Please design the piece that holds an encoder's magnet ring on a hollow shaft. Any wobble of the ring shows up as an angle error.

Take the shaft's shoulder as the datum. Behind it the shaft is 13.66 mm across for 5.8 mm, to its end; the shoulder's flat face reaches out to 14.4 mm. The ring is bonded magnet, brittle, 27 mm outside, 16 mm bore and 1.5 mm thick, 3.3 g. Its rear face must lie 2.3 mm behind the datum, where sensors on a fixed board read it, so nothing may stand out past that face.

A fixed floor lies 0.7 mm in front of the datum. The shaft turns at up to 3,200 rpm in a dry, closed housing. The yearly need is 1,000.

True running matters most, so the ring's seat, its shoulder and the bore are turned in one chucking. The front face is cut in a second one, parallel to the ring's shoulder within 0.02 mm. It alone holds the ring square: the play in so short a bore would let the rim wobble by about 0.5 mm. Free-cutting steel 11SMnPb30 machines cleanly at these thin sections, and nickel plating keeps it from rusting.

The piece is a short hub with a flange. The 13.7 mm bore slides on the shaft with 0.04 mm for adhesive, and the front face goes against the shaft's shoulder. The hub is 15.96 mm outside, again 0.04 mm under the ring's bore. A press fit could crack the brittle ring. At these sizes the two gaps together let the ring sit up to 0.04 mm off centre, so a jig must centre it on the shaft's axis while the adhesive sets.

The flange is 0.8 mm thick and as wide as the ring, 27 mm, so it backs the whole of it. With the ring's 1.5 mm that makes the 2.3 mm asked for. The hub ends level with the ring's rear face and keeps clear of the sensors. Its 0.3 mm chamfer leads the ring on.

CAD program (CadQuery, mm):

```python
"""Encoder carrier. z = 0 is the hub's rear end, level with the ring's rear face; +z runs forward, and the shaft's shoulder (the datum) lies at z = 2.3."""

import cadquery as cq

SEAM = 0.15  # chamfer of the flange's rim and of the bore's mouths
LEAD_IN = 0.3  # chamfer at seats and spigots
RING_D = 27
RING_BORE = 16
RING_T = 1.5
CARRIER_BORE, CARRIER_T = 13.7, 0.8
BOND = 0.04  # play of a bonded seat

flange = (
    cq.Workplane("XY", origin=(0, 0, RING_T))
    .circle(RING_D / 2)
    .extrude(CARRIER_T)
    .edges("%CIRCLE")
    .chamfer(SEAM)
)

carrier = (
    cq.Workplane("XY")
    .circle((RING_BORE - BOND) / 2)
    .extrude(RING_T)
    .faces("<Z")
    .edges()
    .chamfer(LEAD_IN)
    .union(flange)
    .faces(">Z")
    .workplane(origin=(0, 0, 0))
    .hole(CARRIER_BORE)
    .edges(cq.selectors.RadiusNthSelector(0))
    .chamfer(SEAM)
)

result = carrier
```
